- Keeps water and silicon slurry out of the upper bearing of a wafer grinder's chuck spindle, and keeps that bearing's outer ring in its seat.
- All heights are from the top face of the bearing housing, which is 140 mm across and has six tapped M5 holes on a 126 mm circle.
- The bearing's outer ring, 110 mm outside, lies flush with that face. Everything within 100 mm diameter may turn and must not be touched.
- The shaft above the bearing is 80 mm thick and turns at up to 300 rpm. A standard shaft seal, 80 × 95 × 8 mm, runs on it.
- A 110 mm flange on the shaft turns overhead, its underside at 13 mm.
- Grinding presses the spindle down, away from this part, so it carries no working load.
- Number needed: 50 a year.

One ring does both jobs: its flat underside lies on the housing and reaches over the outer ring, and its bore holds the seal. A bearing of this size may be 0.15 mm under its nominal width, so the cover may not clamp the ring; it keeps it from climbing out, and grinding presses it down into its seat. Water reaches the cover, so it is 303 stainless, turned from hollow bar and passivated.

A bare joint between cover and housing would let water creep in from the rim and through the screw holes to the bearing. So the cover is fitted on an unbroken bead of neutral-curing silicone, 1 mm thick and 116 mm across, laid on the housing's clean, dry face between the outer ring and the screw holes. The screws are tightened while the bead is wet, so that the cover still lies flat on the housing. The silicone must cure before water runs, and is laid afresh whenever the cover has been off.

From below, the inside has three steps:

- a recess of 100 mm, 2 mm deep, which keeps the cover off the turning parts;
- the seal's seat, 95 mm and 8 mm deep;
- a 2 mm lip with an 84 mm bore, against which the seal is pressed. It shields the seal from direct splashes and clears the shaft by 2 mm.

Seat and underside are cut in one chucking, so the seal stands square to the shaft.

The whole is 12 mm high and ends 1 mm under the turning flange, a narrow way in for water. Only the 108 mm collar is that high. Outside it the cover is an 8 mm flange, where the screw heads have 4.7 mm to the collar.

CAD program (FreeCAD, mm):

```python
"""Work cover. Keeps the upper bearing's outer ring in its seat, and carries the seal that keeps the water from it.
z points up; the top face of the bearing housing lies at z = -76. A bead of silicone, 116 across, seals the joint there, inside the screws."""

import math
import FreeCAD as App
import Part
from FreeCAD import Vector

Z = Vector(0, 0, 1)


def polar(r, angle, z=0):
    return Vector(r * math.cos(math.radians(angle)), r * math.sin(math.radians(angle)), z)


def circle_of(count, d, z, start=0):
    return [polar(d / 2, start + k * 360 / count, z) for k in range(count)]


CLEARANCE = {3: 3.4, 4: 4.5, 5: 5.5, 6: 6.6, 8: 9, 10: 11, 16: 17.5}
WORK_Z = (-196, -76)
WORK_D = 140
WORK_SEAL = (80, 95, 8)
WORK_COVER_SCREWS = circle_of(6, 126, WORK_Z[1])
SCREW_D, GRIP = 5, 8


def turned(profile):
    """Revolves a profile of (radius, z) about z."""
    points = [Vector(r, 0, z) for r, z in profile]
    face = Part.Face(Part.makePolygon(points + points[:1]))
    return face.revolve(Vector(0, 0, 0), Z, 360)


def clear(body, points, d, grip):
    """Clearance holes."""
    # 1 mm longer than the grip at both ends
    holes = [Part.makeCylinder(CLEARANCE[d] / 2, grip + 2, p - Z, Z) for p in points]
    return body.cut(holes)


(track, seat, wide), low = WORK_SEAL, WORK_Z[1]
edge = 0.5  # chamfer of the proud edges
lead = 1  # chamfer where the seal goes in

flange, top = low + GRIP, low + wide + 4
floor, mouth = low + wide + 2, low + 2
r_flange, r_boss = WORK_D / 2, (seat + 13) / 2
r_track, r_seat, r_mouth = (track + 4) / 2, seat / 2, (seat + 5) / 2

cover = turned([
    # outside, upwards
    (r_flange - edge, low),
    (r_flange, low + edge),
    (r_flange, flange - edge),
    (r_flange - edge, flange),
    (r_boss, flange),
    (r_boss, top - edge),
    (r_boss - edge, top),
    # inside, downwards
    (r_track + edge, top),
    (r_track, top - edge),
    (r_track, floor + edge),
    (r_track + edge, floor),
    (r_seat, floor),
    (r_seat, mouth + lead),
    (r_seat + lead, mouth),
    (r_mouth, mouth),
    (r_mouth, low + edge),
    (r_mouth + edge, low),
])
cover = clear(cover, WORK_COVER_SCREWS, SCREW_D, GRIP)

result = cover
Part.show(result)
```
